- Carries one rail of a travelling side frame in a pallet stacker. Two per machine, front and rear; 20 a year.
- Datum: the beam's inner end, and its centre line for heights.
- Legs, 80 mm square: one below, centred at 40 mm; one forming the outer corner, centred at 880 mm, outer face at 920 mm.
- On top lies a rail pad 40 mm wide, from 20 to 900 mm, with M6 screws at 70, 190, 370, 550, 730 and 850 mm.
- The front beam's outer face takes M6 screws at 170, 230, 370 and 690 mm, 26 mm up, and M8 screws at 810 mm (25 up) and 865 mm (14 up).
- Two guide blocks 270 mm apart load the rail: the inner with 2.7 kN down, the outer with 1.6 kN up. The inner block travels from 75 to 475 mm.
- Dusty hall.

A closed tube suits a beam loaded from above and screwed into from two sides. I use 80 x 80 x 3 mm S235 tube, as wide as the legs.

The worst case is 2.7 kN near the middle of the 840 mm between leg centres. Ignoring the relief from the lifting block, that is 570 N m; on a section modulus of about 22 cm³ it gives 26 MPa. The sag is about 0.18 mm.

The outer end is sawn at 45 degrees to meet a leg cut the same way, so the corner closes both tubes without a cap. The inner end is square and sits flush over its leg. Left open, this end would let dust gather in the tube, so I close it with a plate 73 x 73 x 3 mm with its corners rounded to 4 mm, welded in all round and ground flush; the side frame comes within 5 mm of this end, which leaves no room for a plug with a head.

A 3 mm wall is too thin for sound threads, so the holes take blind rivet nuts. They are countersunk to let the pad lie flat. Front and rear beams are drilled alike, which leaves some holes unused but makes one part. The six unused holes in the rear beam's side would let dust in too, so they get plastic plugs after painting: four for 9 mm holes and two for 11 mm, with heads that cover the countersinks of 9.9 and 12 mm. Like the rivet nuts, the plugs are bought and not part of the model.

The model, in CadQuery:

```python
"""Rail beam. Drilled alike for the front and the rear."""

import cadquery as cq

BASE_TUBE = (80, 80, 3)
RIVET_NUT = {4: (6, 6.9, 10.5, 4.5, 4.7), 5: (7, 7.9, 12.5, 5.5, 5.6), 6: (9, 9.9, 14.5, 6.5, 7.2), 8: (11, 12, 17, 8, 9)}  # hole, head, length, thread, neck
POST = BASE_TUBE[0]
END_PLATE, END_WELD = (73, 3), 1  # width, thickness; the seam round it, which fills the gap of 0.5 and bites 0.5 into the wall
RIGHT_LEG_X = 1570
INNER_LEG_X = 730
RAIL_BEAM_Z = 708
DUCT_BOLTS = [(1500, 733), (1555, 722)]
WIDTH_RAIL_X = 1150
WIDTH_PAD_SCREWS = [s * x for s in (-1, 1) for x in (90, 270, 390)]  # under the rail
BOND_X = 920
SHELF_TABS = (860, 1060, 1380)
SHELF_SCREW_Z = 734
FRONT = cq.Workplane("XZ", origin=(0, -POST / 2, 0))
TOP = cq.Workplane("XY", origin=(0, 0, POST / 2))


def nut_seats(body, points, face, d, wall):
    """Holes for blind rivet nuts of thread d, countersunk so that their heads lie flush."""
    hole, head = RIVET_NUT[d][:2]
    return body.copyWorkplane(face).pushPoints(points).cskHole(hole, head, 90, depth=wall)


def tube(section, length):
    """A hollow section from the origin along x."""
    w, h, wall = section
    outer = cq.Workplane("YZ").rect(w, h).extrude(length).edges("|X").fillet(2 * wall)
    inner = cq.Workplane("YZ").rect(w - 2 * wall, h - 2 * wall).extrude(length).edges("|X").fillet(wall)
    return outer.cut(inner)


start, wall = INNER_LEG_X - POST / 2, BASE_TUBE[2]
mitre_x = RIGHT_LEG_X - start
scrap = (
    cq.Workplane("XZ")
    .polyline([(mitre_x - 2 * POST, -2 * POST), (mitre_x + 2 * POST, -2 * POST), (mitre_x + 2 * POST, 2 * POST)])
    .close()
    .extrude(POST, both=True)
)
part = tube(BASE_TUBE, mitre_x + POST).cut(scrap)

closed = END_PLATE[0] + 2 * END_WELD
part = part.union(cq.Workplane("YZ").rect(closed, closed).extrude(END_PLATE[1]))  # the end plate, drawn in one with its weld

part = nut_seats(part, [(x - start, SHELF_SCREW_Z - RAIL_BEAM_Z) for x in (*SHELF_TABS, BOND_X)], FRONT, 6, wall)
part = nut_seats(part, [(x - start, z - RAIL_BEAM_Z) for x, z in DUCT_BOLTS], FRONT, 8, wall)  # in the rear beam, these two and the four above take plugs
part = nut_seats(part, [(WIDTH_RAIL_X + x - start, 0) for x in WIDTH_PAD_SCREWS], TOP, 6, wall)

result = part
```
